Two cranks in a circuit breaker's drive must move together, and I need the link between them. One carries a pin of 15.95 mm diameter, the other a pin of 11.95 mm; the centres are 252 mm apart. On the larger pin there is 8.4 mm between the crank's face and the retaining clip, and on the smaller one 9.1 mm between a washer and its clip. Both gaps share one plane, so no offset is needed.

The link travels about 64 mm lengthways and tilts a few degrees, in under a tenth of a second. It sees up to 3.5 kN in push and pull at each operation. Everything stands in dry indoor air inside a cabinet, greased at assembly. The order is 600 a year.

With both pins in one plane, a straight flat bar is enough. I cut it by laser from 8 mm S355 plate, which leaves 0.4 of side play at the larger pin.

The bar is 28 wide with round ends. The weakest section is beside the larger hole: (28 − 16) × 8 = 96 mm², so 3.5 kN gives 36 MPa, low enough for a load that reverses at every operation. Pushed, the bar could only buckle sideways, through its 8 mm thickness, and over 252 mm that takes about 39 kN. Thinner plate would do for strength, but the pins would bear on less.

The laser leaves the holes too rough and too loose in size for a drive that must keep its timing. Both are cut undersize and reamed to 16 and 12, which gives 0.05 on the pins. Zinc plating keeps the rust off. There is no tool to pay for at 600 a year.

CAD program (FreeCAD, mm):

```python
"""Drive link."""

import FreeCAD as App
import Part
from FreeCAD import Vector

PIN_D = 12
DRIVE_LINK_THICKNESS = 8
DRIVE_LINK_L = 252
DRIVE_LINK_W = 28
EYE_PIN = 16

length = DRIVE_LINK_L
width = DRIVE_LINK_W
thickness = DRIVE_LINK_THICKNESS
first_hole = EYE_PIN
second_hole = PIN_D


def arm(length, radius, thickness):
    """Two round ends and the tangents between them."""
    left_a, right_a = Vector(0, radius, 0), Vector(0, -radius, 0)
    left_b, right_b = Vector(length, radius, 0), Vector(length, -radius, 0)
    outline = Part.Wire([
        Part.Arc(left_a, Vector(-radius, 0, 0), right_a).toShape(),
        Part.LineSegment(right_a, right_b).toShape(),
        Part.Arc(right_b, Vector(length + radius, 0, 0), left_b).toShape(),
        Part.LineSegment(left_b, left_a).toShape(),
    ])
    return Part.Face(outline).extrude(Vector(0, 0, thickness))


# The holes are cut with cylinders that stand 1 mm proud of both faces
piece = arm(length, width / 2, thickness)
for x, diameter in ((0, first_hole), (length, second_hole)):
    piece = piece.cut(Part.makeCylinder(diameter / 2, thickness + 2, Vector(x, 0, -1)))

result = piece
Part.show(result)
```
